The floating cable of a pool robot, 7.5 mm across, enters the hull here and must turn 60 degrees on a 23 mm centreline radius, from the wall's normal to a direction forward and upward. All lengths are from the knee, where the two straight runs meet. Two wall halves 3 mm thick, split on the entry's axis, lie along it from 8.4 to 11.4 mm (the lower) and from 9.7 to 12.7 mm (the upper), and leave a six-sided hole 17.3 mm across flats with two corners on the split; the outer run leans 30 degrees sideways about that axis. People will haul the robot by its cable, so allow 150 N of pull, with twist, in sun and chlorinated water. We need 20,000 a year.

I mould the elbow in TPU directly over the cable, so that it welds to a compatible jacket. About 39 mm of cable is embedded, 910 mm² of surface, and 150 N puts 0.16 MPa on the bond.

A six-sided neck, 17 mm across flats, takes the twist. Behind the wall a flange 28 mm across and 4 mm thick takes the pull. It meets the upper half of the wall 1.3 mm before the lower; if that half carries all 150 N, on 30 mm of the hole's edge, the shear is about 1.25 MPa, which is still little for TPU. The knee is a 28 mm ball cut flat at 8 mm, and the flange starts at 13.3 mm, so the wall halves drop in between with a little play.

The spout is 32 mm long and tapers from 22 to 19.5 mm. Its last 8 mm open to about 12 mm, so the cable can start to bend inside it. Pockets in the knee's cheeks thin its heavy sections, which would otherwise sink. Those in the spout's sides are only 1.5 mm deep and lie round the mouth, where the wall is about 4 mm; behind them it stays 6 to 7 mm thick and can still sink. Ring grooves 3 mm deep must be added there: they leave 3 to 4 mm over the cable, and come free of the same two mould halves as the cheeks' pockets.

The part in FreeCAD (millimetres):

```python
"""Cable elbow. About its knee, the spout along z. Its flange takes the cable's pull, and its six-sided neck the twist."""

import math
import FreeCAD as App
import Part
from FreeCAD import Vector

ELBOW_NECK = 17
ELBOW_BEND = 60
ELBOW_SPOUT = 32
ELBOW_MOUTH = 8
ELBOW_FLANGE_AT, ELBOW_FLANGE_D, ELBOW_FLANGE_T = 13.3, 28, 4
CABLE_D = 7.5
CABLE_BEND = 23
O = Vector(0, 0, 0)
X = Vector(1, 0, 0)
Y = Vector(0, 1, 0)
Z = Vector(0, 0, 1)


def rod(at, way, length, d, end_d=None):
    """A cylinder, or a cone that ends at end_d."""
    if end_d in (None, d):
        return Part.makeCylinder(d / 2, length, at, way)
    return Part.makeCone(d / 2, end_d / 2, length, at, way)


def pair(shape, place):
    """A shape and its mirror image in the XY plane, both set on a plane."""
    return [s.transformed(place.toMatrix()) for s in (shape, shape.mirror(O, Z))]


def outline(box, inset=0, z=0):
    """A closed outline of a box (x0, x1, y0, y1, corner radius), drawn in by inset."""
    x0, x1, y0, y1, r = box
    x0, x1, y0, y1, r = x0 + inset, x1 - inset, y0 + inset, y1 - inset, r - inset
    m = r * (1 - math.sqrt(0.5))

    def line(xa, ya, xb, yb):
        return Part.LineSegment(Vector(xa, ya, z), Vector(xb, yb, z)).toShape()

    def arc(xa, ya, xm, ym, xb, yb):
        return Part.Arc(Vector(xa, ya, z), Vector(xm, ym, z), Vector(xb, yb, z)).toShape()

    return Part.Wire([
        line(x0 + r, y0, x1 - r, y0),
        arc(x1 - r, y0, x1 - m, y0 + m, x1, y0 + r),
        line(x1, y0 + r, x1, y1 - r),
        arc(x1, y1 - r, x1 - m, y1 - m, x1 - r, y1),
        line(x1 - r, y1, x0 + r, y1),
        arc(x0 + r, y1, x0 + m, y1 - m, x0, y1 - r),
        line(x0, y1 - r, x0, y0 + r),
        arc(x0, y0 + r, x0 + m, y0 + m, x0 + r, y0),
    ])


def hexagon(across_flats, start=0, z=0):
    r = across_flats / math.sqrt(3)
    angles = [math.radians(start + 60 * k) for k in range(6)]
    points = [Vector(r * math.cos(a), r * math.sin(a), z) for a in angles]
    return Part.makePolygon(points + points[:1])


def prism(wire, height):
    """An outline extruded by height."""
    return Part.Face(wire).extrude(Z * height)


def drafted(box, z0, z1, end_inset):
    """A box from z0 to z1, its outline drawn in by end_inset at z1."""
    return Part.makeLoft([outline(box, 0, z0), outline(box, end_inset, z1)], True, True)


NECK_WAY = Vector(0, math.sin(math.radians(ELBOW_BEND)), -math.cos(math.radians(ELBOW_BEND)))
ELBOW_RUN = CABLE_BEND * math.tan(math.radians(ELBOW_BEND / 2))


def cable_in_elbow():
    """The length of cable that the elbow is moulded over."""
    inward = Z + NECK_WAY
    inward.normalize()
    middle = inward * (CABLE_BEND / math.cos(math.radians(ELBOW_BEND / 2)) - CABLE_BEND)
    path = Part.Wire([
        Part.LineSegment(Z * (ELBOW_SPOUT + 10), Z * ELBOW_RUN).toShape(),
        Part.Arc(Z * ELBOW_RUN, middle, NECK_WAY * ELBOW_RUN).toShape(),
        Part.LineSegment(NECK_WAY * ELBOW_RUN, NECK_WAY * 30).toShape(),
    ])
    profile = Part.Wire([Part.makeCircle(CABLE_D / 2, Z * (ELBOW_SPOUT + 10), Z)])
    return path.makePipeShell([profile], True, False)


elbow = Part.makeSphere(14).rotated(O, Y, 90)
elbow = elbow.fuse(rod(O, Z, ELBOW_SPOUT, 22, 19.5))
elbow = elbow.cut(rod(NECK_WAY * 8, NECK_WAY, 20, 60))
across_neck = App.Placement(O, App.Rotation(X, ELBOW_BEND - 180))
neck = prism(hexagon(ELBOW_NECK, 30, 7), 7).transformed(across_neck.toMatrix())
flange = rod(NECK_WAY * ELBOW_FLANGE_AT, NECK_WAY, ELBOW_FLANGE_T, ELBOW_FLANGE_D)
elbow = elbow.multiFuse([neck, flange]).removeSplitter()

# Pockets in both cheeks of the knee, and a small one in each side of the spout.
side = App.Placement(O, App.Rotation(Vector(1, 1, 1), 120))  # x along y, y along z, normal +x
cheek = App.Placement(O, App.Rotation(X, ELBOW_BEND / 2)) * side
elbow = elbow.cut(pair(drafted((0.5, 5, -5, 5, 1), 5.5, 15, -0.3), cheek))
elbow = elbow.cut(pair(prism(outline((-1.5, 1.5, 23, 28, 0.5), 0, 8.5), 6.5), side))
elbow = elbow.cut(pair(drafted((-7.5, -4.5, -7, 7, 1.4), 1, 15, -0.3), cheek))  # cored from both cheeks toward the outside of the bend
elbow = elbow.cut(cable_in_elbow())
elbow = elbow.cut(rod(Z * (ELBOW_SPOUT - ELBOW_MOUTH), Z, ELBOW_MOUTH, 11.6, 12.4))

result = elbow.removeSplitter()
Part.show(result)
```
